- Needed: 12,000 a year, for the ends of a ball nut. It lifts 3.175 mm balls out of the screw's groove and turns them into a return bore, or the reverse.
- Datum: screw axis at x = y = 0, pocket floor at z = 0.
- Balls leave the helix at (12.5, 0, 3.17) along +y, rising 17.7°. They enter a 3.4 mm bore straight down at (12.5, 11.52, 0).
- Screw: right hand, lead 25, Ø24.4, root Ø21.8, groove on a Ø25 circle.
- Steel pocket: walls 2.5 mm outside the polygon (11.72, 0), (11.72, 11.52), (5.4, 14.8), (5.4, 0), open toward the screw; 9.8 mm of height.
- In its floor: Ø2 holes, 2.5 deep, at (13, 7) and (8.9, 13); an M2 thread at (5.7, 14.4) for an M2 × 6 screw with a 0.3 mm washer.
- Balls arrive at 1.25 m/s, in grease, at up to 70 °C.

The ball has to leave along its tangent and then turn down into the bore. A bend of 5 mm radius joins these two directions and ends at the floor. The channel is 3.35 mm wide, and a short funnel at the foot catches balls coming up out of the bore.

Acetal slides well on steel, and 12,000 a year pays for an injection mould. The channel is left open toward the pocket's flat wall, which closes it in use, so a slide can form it. A second slide forms the inner face and the tongue.

The tongue follows the helix in a 2.9 mm round section and clears the screw's root by 0.15 mm. The channel hollows it to a scoop with a rounded nose.

Sides with 0.05 mm of play don't locate the part. Two 2.08 mm pegs pressed into the floor do. The ear is only 2.5 mm thick, which leaves the screw 3.2 mm of thread. At 8 mm high, the body keeps 1.3 mm of wall above the bend.

The model, in build123d:

```python
"""Deflector."""

import math
from build123d import *

RECESS_D = 36.6
LEAD = 25
PITCH_R = 12.5
BALL_D = 3.175
RETURN_D = 3.4
RETURN_R = 17
CHANNEL_D, CHANNEL_FLARE, BEND_R = 3.35, 2, 5  # the deflector's channel
FUNNEL_D, FUNNEL_L, FUNNEL_ANGLE = 3.6, 1, 12  # and its lead-in
SLOPE = math.atan(LEAD / (2 * math.pi * PITCH_R))
SPAN = math.degrees(math.acos(PITCH_R / RETURN_R))  # from where a ball leaves the helix to the return bore
PICKUP_Z = LEAD * (1 - SPAN / 360)
OUTLET_Y = RETURN_R * math.sin(math.radians(SPAN))  # the return bore, from the pickup
BEND_Y = OUTLET_Y - BEND_R  # centre of the bend
FLOOR_Z = PICKUP_Z + BEND_Y * math.tan(SLOPE) - BEND_R / math.cos(SLOPE)  # the bend ends at the pocket's floor
POCKET_CORNER, POCKET_PLAY, EAR_CORNER = 2.5, 0.05, (5.4, 14.8)
DEFLECTOR_R, DEFLECTOR_H, EAR_H, EAR_FROM, EDGE_X, DRAFT = 12.4, 8, 2.5, 52, 12.9, 0.5
TONGUE_D, TONGUE_TO, NOSE_AT, NOSE_L = 2.9, 38, 3.6, 2.5  # it fills the screw's groove but for 0.15
PEGS, PEG_D, PEG_GRIP = ((13, 7), (8.9, 13)), 2, 0.08  # pressed into the pocket's floor, they line the channel up with the return bore
PEG_L = 2
PEG_CHAMFER = 0.3
EAR_FILLET = 1
DEFLECTOR_HOLE = (5.7, 14.4)
WALL_X = PITCH_R + RETURN_D / 2 + 0.02  # the pocket's flat wall, which the return bore's drill just clears
SCREW_HOLE_D = 2.4
DOWN = (Align.CENTER, Align.CENTER, Align.MAX)


def helix(start, degrees, z):
    """The ball centres' path from the angle start, where it is z high."""
    return Pos(Z=z) * Rot(Z=start) * Edge.make_helix(LEAD, LEAD * degrees / 360, PITCH_R)


def across(path):
    """The plane square to a path at its start, with X pointing away from the axis."""
    return Plane(path @ 0, x_dir=(path % 0).cross(Vector(0, 0, 1)), z_dir=path % 0)


def channel_path():
    """The ball centres' path in a deflector: off the helix along its tangent, then round into the return bore."""
    with BuildLine(Plane.YZ.offset(PITCH_R)) as path:
        run = Line((0, PICKUP_Z - FLOOR_Z), (BEND_Y - BEND_R * math.sin(SLOPE), BEND_R * math.cos(SLOPE)))
        RadiusArc(run @ 1, (BEND_Y + BEND_R, 0), BEND_R)
    return path.wire()


def pocket_outline(play=0):
    """The outline of the pocket's walls, set inward by the play."""
    with BuildSketch() as outline:
        Polygon((WALL_X - POCKET_CORNER, 0), (WALL_X - POCKET_CORNER, OUTLET_Y), EAR_CORNER, (EAR_CORNER[0], 0), align=None)
        offset(amount=POCKET_CORNER - play)
    return outline.sketch


def channel_section(d):
    flare = PITCH_R * math.tan(math.radians(CHANNEL_FLARE))
    with BuildSketch() as section:
        Circle(d / 2)
        Polygon((0, -d / 2), (PITCH_R, -d / 2 - flare), (PITCH_R, d / 2 + flare), (0, d / 2), align=None)
    return section.sketch


def channel():
    """The deflector's ball channel, open toward the pocket's flat wall, which closes it."""
    bend, bore, funnel = channel_path(), channel_section(CHANNEL_D), channel_section(FUNNEL_D)
    path = Wire([Edge.make_line(bend @ 0 - (bend % 0) * BEND_R, bend @ 0), *bend.edges()])
    with BuildPart() as room:
        with BuildSketch(Plane(path @ 0, x_dir=(1, 0, 0), z_dir=path % 0)):
            add(bore)
        sweep(path=path)
        with BuildSketch(), Locations((PITCH_R, OUTLET_Y)):  # lead-in for the balls that come out of the return bore
            add(funnel)
        extrude(amount=FUNNEL_L, taper=FUNNEL_ANGLE)
        with Locations((EDGE_X, OUTLET_Y)):  # the outer wall ends in a land
            Box(PITCH_R, CHANNEL_D, 2 * FUNNEL_L, align=Align.MIN)
    return room.part


def make_tongue():
    """It runs in the screw's groove, and the channel hollows it to a scoop with a rounded nose."""
    groove, run = helix(0, TONGUE_TO, PICKUP_Z - FLOOR_Z), channel_path()
    with BuildPart() as tongue:
        with BuildSketch(across(groove)):
            Circle(TONGUE_D / 2)
        sweep(path=groove, is_frenet=True)
        with BuildSketch(Plane(run @ 0, x_dir=run % 0, z_dir=(-1, 0, 0))), Locations((NOSE_AT + NOSE_L, 0)):
            Rectangle(2 * PITCH_R, 2 * TONGUE_D, align=(Align.MAX, Align.CENTER))
            Ellipse(NOSE_L, CHANNEL_D / 2, mode=Mode.SUBTRACT)
        extrude(amount=BALL_D, both=True, mode=Mode.SUBTRACT)
    return tongue.part


room, tongue, outline = channel(), make_tongue(), pocket_outline(POCKET_PLAY)
with BuildPart() as deflector:
    with BuildSketch():
        add(outline)
    extrude(amount=DEFLECTOR_H, taper=DRAFT)
    Hole(DEFLECTOR_R)
    with BuildSketch(Plane.XY.offset(DEFLECTOR_H)), Locations(Rot(Z=EAR_FROM)):  # low ear for the screw
        Rectangle(RECESS_D, RECESS_D, align=Align.MIN)
    extrude(amount=EAR_H - DEFLECTOR_H, taper=DRAFT, mode=Mode.SUBTRACT)
    fillet(deflector.edges().filter_by_position(Axis.Z, EAR_H - 0.1, EAR_H + 0.1).sort_by(Axis.X)[-1], EAR_FILLET)
    add(tongue)
    add(room, mode=Mode.SUBTRACT)
    with Locations(DEFLECTOR_HOLE):
        Hole(SCREW_HOLE_D / 2)
    with Locations(*PEGS):
        Cylinder((PEG_D + PEG_GRIP) / 2, PEG_L, align=DOWN)
    chamfer(deflector.edges().group_by(Axis.Z)[0], PEG_CHAMFER)

result = deflector.part
```
